This is the lower half of a small gearbox that pupils look into; 600 a year; any tool must do without side actions. Datum: wheel axle on the split plane, x towards the motor axis, y outward, z up.

- Motor: axis x 11.5, can y 10 to 35, 20.1 round, 15.1 across horizontal flats. Front boss 6.1. Rear boss 10 and tags 13.6 wide need wiring from inside the robot.
- Axle bushes: 6 outside, y 36.8–40.8 and 67–71, with 9 mm flanges facing each other. The axle's end, y 36.7, thrusts inward.
- Gear pin: 3 × 24, x 11.5, from y 45.8. Gears are 17.3 across.
- Acrylic base, 3 thick, at z −14: M3 holes (−5.6, 18), (−5.6, 58), (18.1, 58); 3 mm locating holes (17, 14), (6, 52).
- Wheel hub: from y 72.

A hand on the robot lifts the outer bush, and the upper half with it, by 127 N.

Pupils must see the gears, so I mould the tray in clear copolyester, with 1.8 mm walls, a 1.5 mm floor and 1° of draft.

All seats are half-round and open at the split, so the parts drop in and the mould needs no side action. The bush and pin seats are 0.08 mm small, so the closed case grips them. The inner bush seat is blind, and its floor takes the axle's thrust. The lower half of a 16 × 11 mm window lets the motor's rear boss and tags through.

Two cradles hold the can with about 0.2 mm of room. A raised plinth between them leaves 2.2 mm for a squeezed foam pad, and it is hollow underneath to keep the section thin.

Four screws rise from wells in the underside. Two stand 14.6 mm apart, astride the outer bush, and take the 127 N close to where it acts. Three 8 mm bosses take M3 heat-set inserts, and two 2.6 mm pegs locate the tray on the base.

The model, in build123d:

```python
"""Case tray."""

from build123d import *

WHEEL_D = 56
AXLE_Z = WHEEL_D / 2
PLATE_T = 3
CLEARANCE = 11
BASE_TOP = CLEARANCE + PLATE_T
NOTCH_Y = 71
MODULE = 0.5
PINION_TEETH = 13
WHEEL_TEETH = 33
CENTRES = MODULE * (PINION_TEETH + WHEEL_TEETH) / 2
GEAR_RIM_D = 12.4  # inside of the toothed rim
NOSE_D = 5
DOUBLE_GEAR_L = 7.1
FIRST_GEAR_L = 10.1  # the fourth gear is the same moulding; its long pinion drives the whole face of the output gear
OUTPUT_GEAR_L = 8.6
GEAR_GAP = 0.1
MOTOR_D = 20.1
MOTOR_FLATS = 15.1
MOTOR_L = 25
MOTOR_BOSS_D = 6.1
REAR_BOSS_D = 10
CASE_X = (-11, 23.5)
CASE_Y = (8, NOTCH_Y)
CASE_R, ROOM_R = 2.5, 0.9
TRAY_H = AXLE_Z - BASE_TOP
WALL = 1.8
FLOOR, FLOOR_R = 1.5, 0.5
DRAFT, PIN_DRAFT = 1, 0.6
MOTOR_Y = 35  # the can's front face
MOTOR_PLAY = 0.2  # at each end, and all round the can
BULKHEAD_Y = MOTOR_Y + MOTOR_PLAY
LAY_RIB_Y, LAY_RIB_X, LAY_RIB_T = 44.9, 5.5, 2.4
BUSH_RIBS_X, BUSH_RIB_T = (-3.4, 0, 3.4), 1.5  # under the inner bush
CRADLE_Y, CRADLE_T, CRADLE_Z = (18, 29), 1.2, 4.5
MOTOR_PAD = (12, 8, 3)  # foam under the can, free; the shut case squeezes it to 2.2
PLINTH_Z = 9.75  # the tray's floor steps up to the pad between the cradles
TAG_WINDOW = (16, REAR_BOSS_D + 1)
SEAT_SQUEEZE = 0.08  # the split seats are so much smaller than the bushes and the lay shaft
SEAT_LEAD_IN, WALL_LEAD_IN = 0.3, 0.5
SPIGOT_SCREWS = [(-3.8, CRADLE_Y[1]), (19.4, 66.9)]
BUSH_SCREWS = [(side * 7.3, 67.5) for side in (-1, 1)]
CASE_SCREWS = SPIGOT_SCREWS + BUSH_SCREWS
BOSS_D = 6.8
SLIM_BOSS_D = 5.2
BOSS_CLEAR = 2.5
WELL_D, WELL_DEPTH = 4.6, 5  # for the screws' heads
LID_SPIGOT_L = 2.4
LID_SOCKET_D = 4.7
MOUNTS = [(-5.6, CRADLE_Y[0]), (-5.6, 58), (18.1, 58)]
MOUNT_BOSS_D, MOUNT_BOSS_H = 8, 5
INSERT_HOLE = 4
INSERT_HOLE_L = 6
FOOT_PEGS = [(17, 14), (6, 52)]
FOOT_PEG_D = 2.6
FOOT_PEG_L = 2
BUSH_D = 6
BUSH_L = 4
BUSH_FLANGE_D = 9
BUSH_FLANGE_T = 1.5
SEAT_GAP = 0.1
SHAFT_Y = 36.7
THRUST_GAP = 0.05  # the shaft's inner end meets the floor of its blind seat before the idle gears are pinched
SHAFT_CHAMFER = 0.3
LAY_D, LAY_L, LAY_Y = 3, 24, 45.8
OUTER_BUSH_Y = CASE_Y[1] - BUSH_L + BUSH_FLANGE_T
OUTPUT_GEAR_Y = OUTER_BUSH_Y - BUSH_FLANGE_T - GEAR_GAP - OUTPUT_GEAR_L
GEAR_STEP = (DOUBLE_GEAR_L + GEAR_GAP) / 2  # from each wheel to the next, from the second gear on
FOURTH_GEAR_Y, THIRD_GEAR_Y, SECOND_GEAR_Y = (OUTPUT_GEAR_Y - k * GEAR_STEP for k in (1, 2, 3))
FIRST_GEAR_Y = THIRD_GEAR_Y - GEAR_GAP - FIRST_GEAR_L
INNER_BUSH_Y = FIRST_GEAR_Y - GEAR_GAP - BUSH_FLANGE_T
OUTER_RIB_Y = FOURTH_GEAR_Y + FIRST_GEAR_L + GEAR_GAP
DOWN = (Align.CENTER, Align.CENTER, Align.MAX)


def motor_section(less=0):
    with BuildSketch() as section:
        Circle((MOTOR_D - less) / 2)
        Rectangle(2 * MOTOR_D, MOTOR_FLATS - less, mode=Mode.INTERSECT)
    return section.sketch


def case_outside(height, way):
    """The outer form of a case half; way is -1 for the tray and 1 for the lid."""
    with BuildPart() as outside:
        with BuildSketch():
            with Locations((sum(CASE_X) / 2, sum(CASE_Y) / 2)):
                RectangleRounded(CASE_X[1] - CASE_X[0], CASE_Y[1] - CASE_Y[0], CASE_R)
        extrude(amount=way * height, taper=DRAFT)
        fillet(outside.faces().sort_by(Axis.Z)[0 if way < 0 else -1].edges(), FLOOR)
    return outside.part


def bosses(places, d, top, foot):
    """Round bosses of diameter d at z = top, which widen toward their floor at z = foot."""
    with BuildPart() as part:
        with BuildSketch(Plane.XY.offset(top)):
            with Locations(*places):
                Circle(d / 2)
        extrude(amount=foot - top, taper=-DRAFT)
    return part.part


def case_room(height, way):
    """The hollow of a case half: motor room and gear room, less the ribs, pads and bosses that stand in them."""
    x0, x1 = CASE_X[0] + WALL, CASE_X[1] - WALL
    depth = height - FLOOR
    with BuildPart() as cradle:
        with BuildSketch(Plane.XY.offset(way * CRADLE_Z)):
            with Locations(*[((x0 + x1) / 2, y) for y in CRADLE_Y]):
                Rectangle(x1 - x0 + WALL, CRADLE_T)
        extrude(amount=way * (height - CRADLE_Z), taper=-DRAFT)
        with BuildSketch(Plane.XZ.offset(-MOTOR_Y)):  # the can's bed
            with Locations((CENTRES, 0)):
                add(motor_section(less=-2 * MOTOR_PLAY))
        extrude(amount=MOTOR_L, mode=Mode.SUBTRACT)
    with BuildPart() as room:
        with BuildSketch():
            for y0, y1 in ((CASE_Y[0] + WALL, BULKHEAD_Y), (BULKHEAD_Y + WALL, CASE_Y[1] - WALL)):
                with Locations(((x0 + x1) / 2, (y0 + y1) / 2)):
                    RectangleRounded(x1 - x0, y1 - y0, ROOM_R)
        extrude(amount=way * depth, taper=DRAFT)
        fillet(room.edges().group_by(Axis.Z)[0 if way < 0 else -1], FLOOR_R)
        for x, y, length, thickness in (
            (LAY_RIB_X, LAY_RIB_Y, CASE_X[1] - LAY_RIB_X, LAY_RIB_T),  # two ribs carry the lay shaft
            (BUSH_SCREWS[1][0], OUTER_RIB_Y, CASE_X[1] - BUSH_SCREWS[1][0], WALL),
            *[(x - BUSH_RIB_T / 2, BULKHEAD_Y + WALL / 2, BUSH_RIB_T, INNER_BUSH_Y - SEAT_GAP - BULKHEAD_Y - WALL / 2) for x in BUSH_RIBS_X],
            (BUSH_SCREWS[0][0], OUTER_BUSH_Y + SEAT_GAP, 2 * BUSH_SCREWS[1][0], WALL),  # a pad behind the outer bush's flange
        ):
            with BuildSketch():
                with Locations((x, y)):
                    Rectangle(length, thickness, align=Align.MIN)
            extrude(amount=way * height, taper=-PIN_DRAFT, mode=Mode.SUBTRACT)
        add(cradle.part, mode=Mode.SUBTRACT)
        add(bosses(SPIGOT_SCREWS, BOSS_D, 0, way * height), mode=Mode.SUBTRACT)
        add(bosses(BUSH_SCREWS, SLIM_BOSS_D, 0, way * height), mode=Mode.SUBTRACT)
    return room.part


def case_seats():
    """What is cut along the parting of both halves: the seats of bushes, lay shaft and motor, their lead-ins, and the window."""
    with BuildPart() as seats:
        for x, d, y0, y1 in (
            (0, BUSH_D - SEAT_SQUEEZE, SHAFT_Y - THRUST_GAP, CASE_Y[1]),  # blind: its floor is the output shaft's thrust pad
            (CENTRES, MOTOR_BOSS_D + SEAT_GAP, MOTOR_Y, INNER_BUSH_Y),
            (CENTRES, LAY_D - SEAT_SQUEEZE, LAY_Y - SEAT_GAP, LAY_Y + LAY_L + SEAT_GAP),
        ):
            with BuildSketch(Plane.XZ.offset(-y1)):
                with Locations((x, 0)):
                    Circle(d / 2)
                    for turn in (0, 180):
                        Trapezoid(d + 2 * SEAT_LEAD_IN, 2 * SEAT_LEAD_IN, 45, rotation=turn, align=(Align.CENTER, Align.MIN))
            extrude(amount=y1 - y0)
        for x, y, width in (  # the walls' edges guide the flanges and the lay gears in between them
            (0, INNER_BUSH_Y - SEAT_GAP, BUSH_FLANGE_D), (0, OUTER_BUSH_Y + SEAT_GAP, BUSH_FLANGE_D),
            (CENTRES, LAY_RIB_Y + LAY_RIB_T, GEAR_RIM_D), (CENTRES, OUTER_RIB_Y, NOSE_D),
        ):
            with BuildSketch(Plane.YZ.offset(x)):
                with Locations((y, 0)):
                    RegularPolygon(WALL_LEAD_IN, 4)
            extrude(amount=width / 2, both=True)
        with BuildSketch(Plane.XZ.offset(-CASE_Y[0])):  # window for the motor's rear boss and tags
            with Locations((CENTRES, 0)):
                SlotOverall(*TAG_WINDOW)
        extrude(amount=-2 * WALL)
    return seats.part


def plinth(less=0):
    with BuildPart() as block:
        with BuildSketch(Plane.XY.offset(-PLINTH_Z - less)):
            with Locations((CENTRES, sum(CRADLE_Y) / 2)):
                RectangleRounded(MOTOR_PAD[0] - 2 * less, CRADLE_Y[1] - CRADLE_Y[0] - 2 * less, FLOOR_R)
        extrude(amount=PLINTH_Z + less - TRAY_H, taper=-DRAFT)
    return block.part


def tray_underside():
    """What opens downward: wells for the case screws' heads, seats for the inserts, and the hollow of the plinth."""
    with BuildPart() as holes:
        add(plinth(less=FLOOR))
        add(bosses(CASE_SCREWS, WELL_D, WELL_DEPTH - TRAY_H, -TRAY_H))
        with BuildSketch(Plane.XY.offset(-TRAY_H)):
            with Locations(*MOUNTS):
                Circle(INSERT_HOLE / 2)
        extrude(amount=INSERT_HOLE_L, taper=PIN_DRAFT)
    return holes.part


with BuildPart() as room:
    add(case_room(TRAY_H, -1))
    add(plinth(), mode=Mode.SUBTRACT)
    add(bosses(BUSH_SCREWS, BOSS_D, WELL_DEPTH + FLOOR - TRAY_H, -TRAY_H), mode=Mode.SUBTRACT)
    add(bosses(MOUNTS, MOUNT_BOSS_D, MOUNT_BOSS_H - TRAY_H, -TRAY_H), mode=Mode.SUBTRACT)
with BuildPart() as tray:
    add(case_outside(TRAY_H, -1))
    for hollow in (room.part, case_seats(), tray_underside()):
        add(hollow, mode=Mode.SUBTRACT)
    add(bosses(CASE_SCREWS, BOSS_CLEAR, WELL_DEPTH - TRAY_H, 0), mode=Mode.SUBTRACT)
    with Locations(*SPIGOT_SCREWS):  # sockets for the lid's spigots
        Cylinder(LID_SOCKET_D / 2, LID_SPIGOT_L + SHAFT_CHAMFER, align=DOWN, mode=Mode.SUBTRACT)
    with Locations(*[(x, y, -TRAY_H) for x, y in FOOT_PEGS]):
        Cylinder(FOOT_PEG_D / 2, FOOT_PEG_L, align=DOWN)
    chamfer(tray.edges().group_by(Axis.Z)[0], SHAFT_CHAMFER)

result = tray.part
```
